Each wheel of a small indoor robot turns on its own stub axle. All positions run from the axle's inner end.

- Two bronze bushes, 5 mm bore and 5 mm long, centred at 4.5 and 26.5 mm.
- A plastic gear between them, its hub from 8.9 to 22.9 mm, brings up to 0.19 N·m. Its bore is 5.01 mm from 16 mm outward, and over 5.1 mm before that.
- The chassis ends at 30 mm and the wheel hub begins at 31 mm. A blow on the wheel must go into the chassis, not into the angle sensor, whose board stands 2.75 mm beyond the inner end.
- The hub's bore is round, 5.16 mm, up to 32 mm, then a 4.04 mm square with its corners rounded to 5 mm across, up to 42.5 mm. An M2.5 × 5 screw with a 0.5 mm washer holds it on.
- A 3 × 2 mm magnet sits in the inner end for the sensor.

A hand leaning on the robot puts 55 N on the tyre, at 39.7 mm. Quantity: 40,000 a year.

Bending at the clip groove sets the strength. The groove is 4 mm across and starts at 30.2 mm, so 55 × 9.5 / 6.3 gives 83 MPa. Stainless 303 stands that easily, resists rust without plating, and machines well from bar.

The journals are 4.96 mm, for 0.04 mm of play in the bushes. Between them a band 6.5 mm long, turned to 5.1 mm and then knurled to about 5.3 mm over its crests, grips the pressed-on gear. It is larger than the bushes' bore, so one bush goes on from each end.

The groove takes a DIN 6799 clip between chassis and wheel, which stops the axle after about 0.25 mm of inward travel. Beyond it four flats make a 4 mm square, 10.7 mm long, for the torque. The outer end is tapped M2.5, 5.5 mm deep, so the screw never bottoms. A 3.1 × 2 mm pocket in the inner end takes the magnet, which is glued in.

The model, in CadQuery:

```python
"""Axle."""

import cadquery as cq

LEAD_IN = 0.3  # chamfer at each end of the axle
AXLE_L = 42.5
AXLE_D = 4.96
SQUARE = 4
SQUARE_L = 10.7
CLIP_BORE = 4
GROOVE_W = 0.75
CLIP_AT = 30.2  # between chassis and hub, so that a blow on the wheel goes into the chassis
KNURL_D, KNURL = 5.1, (16, 22.5)  # the band before it is knurled; the crests are not drawn
AXLE_THREAD = 2.5
AXLE_THREAD_L = 5.5
AXLE_DRILL = 2.05
AXLE_DRILL_L = 8
MAGNET_H = 2
MAGNET_SEAT_D = 3.1

r, edge = AXLE_D / 2, LEAD_IN
around_square = (
    cq.Workplane("XY", origin=(0, 0, AXLE_L))
    .circle(KNURL_D)
    .rect(SQUARE, SQUARE)
    .extrude(-SQUARE_L)
)
groove = (
    cq.Workplane("XY", origin=(0, 0, CLIP_AT))
    .circle(KNURL_D)
    .circle(CLIP_BORE / 2)
    .extrude(GROOVE_W)
)
axle = (
    cq.Workplane("XZ")
    .polyline([(0, 0), (r - edge, 0), (r, edge), (r, KNURL[0]), (KNURL_D / 2, KNURL[0]), (KNURL_D / 2, KNURL[1]), (r, KNURL[1]), (r, AXLE_L - edge), (r - edge, AXLE_L), (0, AXLE_L)])
    .close()
    .revolve(360, (0, 0), (0, 1))
    .cut(around_square)
    .cut(groove)
    .faces("<Z")
    .workplane(origin=(0, 0, 0))
    .hole(MAGNET_SEAT_D, MAGNET_H)
    .faces(">Z")
    .workplane(origin=(0, 0, AXLE_L))
    .cboreHole(AXLE_DRILL, AXLE_THREAD, AXLE_THREAD_L, AXLE_DRILL_L)
)

result = axle
```
